We need the bottom half of an optical module's metal case, 200,000 a year. Measure x back from the port's mouth, y from the centreline and z up from the body's underside, in mm.
- Top half: seam z=2.4. Two M2 countersunk screws, heads 3.8, at x=20.5, |y|=5.6. Two posts at x=60.6–64.1, |y|=6.5–8.3 have slots 1 deep in their front faces, whose floor rises from z=1 at 10°.
- Cage: 18.35 wide; nothing below z=0 behind x=20.
- Port: mouth 13x8.8 about z=4.4; socket flange 14.6x7.2 with a middle of 12.8x8.6, x=11.9–13.1. Behind it sit the plug latch's yoke, 12.2x6.8, to x=14.5, and a squeezed gasket, 11.2x6.8, to x=15.7, where the case backs it.
- Board: underside z=2.25, 12.4 wide from x=25 and 15.2 wide from x=43.9. Dies at x=45.6 shed 1.2 W through an 8x8 pad, 1.5 thick, squeezed 20%.
- Latch: 0.5 side arms, z>1.35, dip 0.9 before x=38.4; lugs, x=17.1–19.5, |y|>7.6, z=1.55–2.05, move 2 forward and stop here, 45 N each. Two return springs, 1.4 across, lie at x=1.2–9.65, |y|=7.9, z=4.15 in pockets of the top half that this part closes from below.
- Label: 26x15 at x=39.
The seam must not leak radio noise.

Nickel-plated zinc casting suits the number and conducts across the seam. The floor is 0.8 mm thick, and 0.65 mm over the label's recess.

Two toes reach into the posts' slots. Their undersides rise at 10 degrees, so pushing the shell back draws the seam shut, and a small pip on each crushes to take up the 0.1 mm of play. The screws then close the front.

Beside the board, two tongues 0.65 mm thick stand 0.85 mm above the seam and lap it against radio leakage. Under the dies a pedestal rises to 1.05 mm, which leaves 1.2 mm for the 1.5 mm pad.

The slots for the lugs start at 15.1 mm, so the latch stops after 2 mm. In front the shell drops to 1.2 mm below the body, because the mouth reaches down to z = 0. A lip behind the posts guards the card's underside. The shell has to start 0.8 mm forward for the toes to pass the posts' feet, and there the lip stands between the posts, whose inner sides are only 13 mm apart. So it is 12.8 mm wide, which leaves 0.1 mm on each side. At 13.6 mm it would overlap each post by 0.3 mm, and the shell couldn't be hooked in.

CAD program (FreeCAD, mm):

```python
"""Lower shell."""

import FreeCAD as App
import Part
from FreeCAD import Vector
from math import radians, tan

WIDTH = 18.35
LENGTH = 72.2
HALF = WIDTH / 2
STOP_X = LENGTH - 4.2  # meets the cage's stop tab
SHOULDER_X = STOP_X - 29.6  # the cage's flaps catch here
LEAD_LENGTH, LEAD_DEPTH = 0.8, 0.35  # a lifted flap rides up this chamfer on the shoulder
CHIN, CHIN_X, CHIN_FOOT = 1.2, 15.7, 17.4
SEAM, LEDGE, GROOVE_TOP, WALL_END = 2.4, 1.25, 7.05, 64.1
LIP_END, LIP_WIDTH, LIP = 69.3, 12.8, 0.65  # the lip passes between the posts as the toes hook in
DRAFT, SIDE_DRAFT, END_LEAN, PLAY = 2, 0.5, 0.16, 0.1
FLOOR = 0.8
CROSS_WALL = 0.7
SKIRT_Y = 7.4
SKIRT_END = 1.2
POST_X, POST_Y, POST_SIDE = WALL_END - 3.5, 6.5, 8.3
FOOT_Z, TOE_TOP, HOOK_DEPTH, WEDGE = 1, 2.1, 1, 10  # the toes wedge onto the posts' feet and draw the seam shut
HEEL_X = POST_X + 0.7
HEEL_RELIEF = 0.2
TONGUE_X, TONGUE_END, TONGUE = 27, POST_X - 0.9, 0.65  # laps the seam against radio leakage
REAR_ROOM = 11.4  # width between the posts' walls
SCREWS = [(20.5, -5.6), (20.5, 5.6)]
SCREW_D = 2
SCREW_HEAD = 3.8
SCREW_SUNK = 0.1
HEAD_HEIGHT = 1.2
LABEL_X = 39
LABEL_SIZE = (26, 15)
LABEL_RECESS = 0.15
SHEET = 0.5
STROKE = 2
GROOVE_Y = HALF - SHEET - PLAY
ARM_Z0 = LEDGE + PLAY
ARM_Z1 = GROOVE_TOP - PLAY
ARM_MID = (ARM_Z0 + ARM_Z1) / 2
DIP = 0.9
DIP_X0 = 30.4
DIP_X1 = 33.8
END_ROOM = 0.5
FINGER_X = 10
LUG_X0 = 17.1
LUG_X1 = 19.5
LUG_Y = 7.6
SPRING_D = 1.4
SPRING_X = 1.2
SPRING_Y = 7.9
SPRING_ROOM = (SPRING_D + PLAY) / 2
PORT_Z, MOUTH_WIDTH, MOUTH_HEIGHT, MOUTH_FLAT = 4.4, 13, 8.8, 10.8
CATCH_X = 3.2
FERRULE_X = CATCH_X + 8.3
MT_LENGTH = 4
PORT_HEIGHT = 7.3
FLANGE_X = FERRULE_X + 0.4
FLANGE_T = 1.2
FLANGE_EARS = (14.6, 7.2)
YOKE_X = FLANGE_X + FLANGE_T
YOKE = (12.2, 6.8)
KEEPER_X = FERRULE_X + MT_LENGTH
KEEPER_T = 0.2
BULKHEAD_X = KEEPER_X + KEEPER_T
LEAD_IN = (0.45, 0.9)
GASKET_T = 1.5
GASKET = (11.2, 6.8)
GASKET_X = BULKHEAD_X - 0.8 * GASKET_T
CARD_T = 1.0
CARD_Z = 2.25
CARD_TOP = CARD_Z + CARD_T
CARD_FRONT, NECK_WIDTH, NECK_END, WAIST_WIDTH, CARD_LEDGE = 25, 12.4, 42.5, 15.2, 0.5
WAIST_X = NECK_END + (WAIST_WIDTH - NECK_WIDTH) / 2
PIP = (0.1, 0.22, PLAY + 0.02)
DSP_X = 55
PAD_SIZE = 8
PAD_FITTED = 1.2
LENS_X = 41.5
DIE_X = LENS_X + 4.1


def block(x0, x1, y0, y1, z0, z1):
    return Part.makeBox(x1 - x0, y1 - y0, z1 - z0, Vector(x0, y0, z0))


def prism(points, direction):
    return Part.Face(Part.makePolygon(points + points[:1])).extrude(direction)


def both_sides(shape):
    return shape.fuse(shape.mirror(Vector(0, 0, 0), Vector(0, 1, 0)))


def long_edges(body, z):
    return [e for e in body.Edges if abs(e.CenterOfMass.z - z) < 0.01 and e.BoundBox.XLength > 1]


def rounded(x0, x1, width, radius, z):
    left, right, side = x0 + radius, x1 - radius, width / 2 - radius
    centres = [(right, side), (left, side), (left, -side), (right, -side)]
    arcs = [
        Part.makeCircle(radius, Vector(x, y, z), Vector(0, 0, 1), 90 * i, 90 * (i + 1))
        for i, (x, y) in enumerate(centres)
    ]
    edges = []
    for arc, following in zip(arcs, arcs[1:] + arcs[:1]):
        edges += [arc, Part.makeLine(arc.valueAt(arc.LastParameter), following.valueAt(following.FirstParameter))]
    return Part.Wire(edges)


def pocket(x0, x1, width, z0, z1, radius=0.6, taper=DRAFT):
    """A cored pocket or a boss that narrows by the draft from z0 to z1."""
    height = abs(z1 - z0)
    inset = height * tan(radians(taper))
    base = rounded(x0, x1, width, radius, z0)
    end = rounded(x0 + inset, x1 - inset, width - 2 * inset, radius - inset, z1)
    body = Part.makeLoft([base, end], True, True)
    return body.makeFillet(min(0.3, height / 2), [e for e in body.Edges if abs(e.CenterOfMass.z - z1) < 0.001])


def mouth(x0, x1):
    """The port's mouth up to the seam; it takes the MPO plug's sleeve of 12.4 x 7.7."""
    side, flat, bottom = MOUTH_WIDTH / 2, MOUTH_FLAT / 2, PORT_Z - MOUTH_HEIGHT / 2
    return prism(
        [Vector(x0, -flat, bottom), Vector(x0, flat, bottom), Vector(x0, side, SEAM), Vector(x0, -side, SEAM)],
        Vector(x1 - x0, 0, 0),
    )


def lead_in(x, z, back, up, width):
    """A chamfer on the edge at x, z, which lies across the case; back and up are 1 or -1."""
    y = -width / 2
    return prism(
        [Vector(x - back * PLAY, y, z), Vector(x + back * LEAD_IN[0], y, z),
         Vector(x - back * PLAY, y, z + up * (LEAD_IN[1] + 2 * PLAY))],
        Vector(0, width, 0),
    )


def port_room():
    """What the port takes of the shell. The gasket holds the flange against its slot's front."""
    ear, slot_end = FLANGE_EARS[0] / 2 + PLAY, YOKE_X + PLAY
    bottom = PORT_Z - (PORT_HEIGHT / 2 + 0.05)
    room = (
        mouth(-1, FLANGE_X - 3)
        .fuse(mouth(FLANGE_X, slot_end))
        .fuse(block(FLANGE_X, slot_end, -ear, ear, PORT_Z - FLANGE_EARS[1] / 2 - PLAY, PORT_Z + FLANGE_EARS[1] / 2 + PLAY))
        .fuse(pocket(FLANGE_X - 4, BULKHEAD_X, YOKE[0] + 0.6, SEAM, bottom))
        .fuse(pocket(GASKET_X - 1, BULKHEAD_X, GASKET[0] + 0.8, SEAM, bottom, 0.4, SIDE_DRAFT))  # the gasket's seat
    )
    for x, back, width in ((FLANGE_X, -1, 2 * ear), (slot_end, 1, 2 * ear), (BULKHEAD_X, 1, GASKET[0] + 4 * PLAY)):  # lead flange and gasket in
        room = room.fuse(lead_in(x, SEAM, back, -1, width))
    return room


def card_seat(margin, x0, x1, z0, z1):
    """The board's neck and waist, wider by a margin on each side."""
    shift = margin * tan(radians(45 / 2))
    side = [(x0, NECK_WIDTH / 2), (NECK_END - shift, NECK_WIDTH / 2), (WAIST_X - shift, WAIST_WIDTH / 2), (x1, WAIST_WIDTH / 2)]
    return prism(
        [Vector(x, -y - margin, z0) for x, y in side] + [Vector(x, y + margin, z0) for x, y in reversed(side)],
        Vector(0, 0, z1 - z0),
    )


def hook_wedge(x0, x1, z0, z1, y0, y1):
    """A toe or its slot; the underside rises from z0 at the post's front."""
    return prism(
        [Vector(x, y0, z0 + (x - POST_X) * tan(radians(WEDGE))) for x in (x0, x1)] + [Vector(x1, y0, z1), Vector(x0, y0, z1)],
        Vector(0, y1 - y0, 0),
    )


def arm_groove(travel, top):
    """The room of one slider arm; the cage's flap falls into its deep end."""
    outline = [(0, GROOVE_Y), (DIP_X0 - travel - END_ROOM, GROOVE_Y), (DIP_X1 - travel - END_ROOM, GROOVE_Y - DIP), (SHOULDER_X, GROOVE_Y - DIP),
               (SHOULDER_X, HALF - LEAD_DEPTH), (SHOULDER_X + LEAD_LENGTH, HALF), (0, HALF)]
    return prism([Vector(x, y, LEDGE) for x, y in outline], Vector(0, 0, top - LEDGE))


foot_y = HALF - (SEAM + CHIN) * tan(radians(SIDE_DRAFT))
drafted = prism(
    [Vector(0, -foot_y, -CHIN), Vector(0, foot_y, -CHIN), Vector(0, HALF, SEAM), Vector(0, -HALF, SEAM)],
    Vector(LENGTH, 0, 0),
)
profile = [(END_LEAN / 3, -CHIN), (CHIN_X, -CHIN), (CHIN_FOOT, 0), (WALL_END, 0), (WALL_END, SEAM - HEEL_RELIEF), (HEEL_X, SEAM),
           (0, SEAM), (0, LEDGE)]
shell = prism([Vector(x, -WIDTH, z) for x, z in profile], Vector(0, 2 * WIDTH, 0)).common(drafted).Solids[0]
for z in (-CHIN, 0):
    shell = shell.makeFillet(0.3, long_edges(shell, z))
shell = (
    shell
    .fuse(block(WALL_END, LIP_END, -LIP_WIDTH / 2, LIP_WIDTH / 2, 0, LIP))  # guards the card's underside
    .cut(both_sides(arm_groove(STROKE, SEAM)))
    .cut(both_sides(block(0, SKIRT_END + PLAY, SKIRT_Y - PLAY, HALF, LEDGE, SEAM)))
    # ribs close the spring pockets; the slots' front ends stop the slider's lugs
    .fuse(both_sides(block(SPRING_X + 0.4, FINGER_X + 0.6, SPRING_Y - SPRING_ROOM + PLAY, GROOVE_Y, SEAM, ARM_MID - SPRING_ROOM)))
    .cut(both_sides(block(LUG_X0 - STROKE, LUG_X1 + 0.3, LUG_Y - 0.2, HALF, LEDGE, SEAM)))
    .cut(port_room())
    # the tongues, the board's rooms between them, and the pedestal under the optical dies
    .fuse(card_seat(PLAY + TONGUE, TONGUE_X, TONGUE_END, SEAM, CARD_TOP))
    .cut(card_seat(PLAY, CARD_FRONT - PLAY, TONGUE_END, CARD_Z, CARD_TOP))
    .cut(pocket(CARD_FRONT, WAIST_X + 2, NECK_WIDTH - 2 * CARD_LEDGE, SEAM, FLOOR))
    .cut(pocket(WAIST_X, TONGUE_END, WAIST_WIDTH - 2 * CARD_LEDGE, SEAM, FLOOR))
    .cut(pocket(DSP_X, WALL_END - CROSS_WALL, REAR_ROOM, SEAM, FLOOR))
    .cut(block(TONGUE_END, WALL_END, -POST_SIDE - PLAY, POST_SIDE + PLAY, CARD_Z - 0.2, SEAM))
    .fuse(pocket(DIE_X - PAD_SIZE / 2 - 0.2, DIE_X + PAD_SIZE / 2 + 0.2, PAD_SIZE + 0.4, FLOOR, CARD_Z - PAD_FITTED))
    # windows for the posts, and the toes that wedge onto their feet, each by a crush pip
    .cut(both_sides(block(POST_X - PLAY, WALL_END, POST_Y - PLAY, POST_SIDE + PLAY, 0, SEAM)))
    .fuse(both_sides(hook_wedge(POST_X - PLAY, POST_X + HOOK_DEPTH - 0.2, FOOT_Z + PLAY, TOE_TOP, POST_Y - PLAY, POST_SIDE + PLAY)))
)
sole = App.Placement(Vector(POST_X, 0, FOOT_Z + PLAY), App.Rotation(Vector(0, 1, 0), -WEDGE))
for s in (-1, 1):
    tip = sole.multVec(Vector(HOOK_DEPTH / 2 - PLAY, s * (POST_Y + POST_SIDE) / 2, -PIP[2]))
    shell = shell.fuse(Part.makeCone(*PIP, tip, sole.Rotation.multVec(Vector(0, 0, 1))))
label = rounded(LABEL_X - LABEL_SIZE[0] / 2 - 0.3, LABEL_X + LABEL_SIZE[0] / 2 + 0.3, LABEL_SIZE[1] + 0.6, 1.1, 0)
shell = shell.cut(Part.Face(label).extrude(Vector(0, 0, LABEL_RECESS)))
recess = SCREW_HEAD / 2 + PLAY  # the cone of ISO 15065, sunk in a recess that takes the head's rim
recess_top = SCREW_SUNK + HEAD_HEIGHT + SCREW_D / 2 - recess
for x, y in SCREWS:
    shell = (
        shell
        .cut(Part.makeCylinder(recess, recess_top, Vector(x, y, 0)))
        .cut(Part.makeCone(recess, 0, recess, Vector(x, y, recess_top)))
        .cut(Part.makeCylinder(SCREW_D / 2 + 2 * PLAY, SEAM, Vector(x, y, 0)))
    )

result = shell.removeSplitter()
Part.show(result)
```
